Water must stay out of an instrument's display housing (IP65). This part seals the joint under its screwed-on cover, in a channel between the two. All sizes are centred on the cover.

- The channel is 1.2 mm high once the cover is home.
- Its inner wall is a tongue on the cover, 33.2 × 36.7 mm and 2 mm high. At each corner the tongue is cut back to a radius of 3.85 mm round a cover screw.
- Its outer wall is the housing's lip, 36.7 × 40.2 mm, cut back to 2.1 mm round the same screws.
- The screws stand at ±16.25 and ±18 mm. They are 2 mm tapping screws in plastic, so little force is available to close the joint.
- The part must stay on the tongue while the cover is fitted, and seal again after the display has been serviced.
- Temperature: -10 to 65 °C.
- Quantity: 20,000 a year.

Small screws in plastic have to close this joint, so the gasket is a narrow ring of soft silicone, 40 Shore A. Silicone also stays elastic over the whole temperature range.

The ring is 1.6 mm high in a channel of 1.2, which squeezes it by 0.4 / 1.6 = 25%.

Rubber keeps its volume, so the section must leave room to spread. The channel is 1.75 mm wide and holds 1.75 × 1.2 = 2.1 mm². At 1.1 mm wide the gasket has 1.1 × 1.6 = 1.76 mm², or 84% of that. A ring as wide as the channel would have 2.8 mm², and the cover would not close.

The inner outline is that of the tongue, so the ring is located before the cover goes on. It follows the cut-backs at the same width and passes inside all four screws, whose holes then need no seal.

I press it in a mould, because a strip narrower than it is high is hard to die-cut cleanly.

The part in build123d (millimetres):

```python
"""Cover gasket."""

from build123d import *

CASE_L = 38.5
CASE_W = 42
CASE_R = 3
CASE_WALL = 2.5
POST_R = 3.7
SCREW_X, SCREW_Y = CASE_L / 2 - CASE_R, CASE_W / 2 - CASE_R
GASKET_T = 1.6
GASKET_W = 1.1
TONGUE_PLAY = 0.15


def scalloped(inset, radius):
    """The case's outline, inset, with its corners cut back round the cover screws."""
    with BuildSketch() as outline:
        Rectangle(CASE_L - 2 * inset, CASE_W - 2 * inset)
        with GridLocations(2 * SCREW_X + 10, 2 * SCREW_Y + 10, 2, 2):
            RectangleRounded(10 + 2 * radius, 10 + 2 * radius, radius, mode=Mode.SUBTRACT)
    return outline.sketch


def inside_wall(gap):
    """The outline of the wiring room, less a gap."""
    return scalloped(CASE_WALL + gap, POST_R + gap)


with BuildPart() as gasket:
    with BuildSketch():
        add(inside_wall(TONGUE_PLAY - GASKET_W))
        add(inside_wall(TONGUE_PLAY), mode=Mode.SUBTRACT)
    extrude(amount=GASKET_T)

result = gasket.part
```
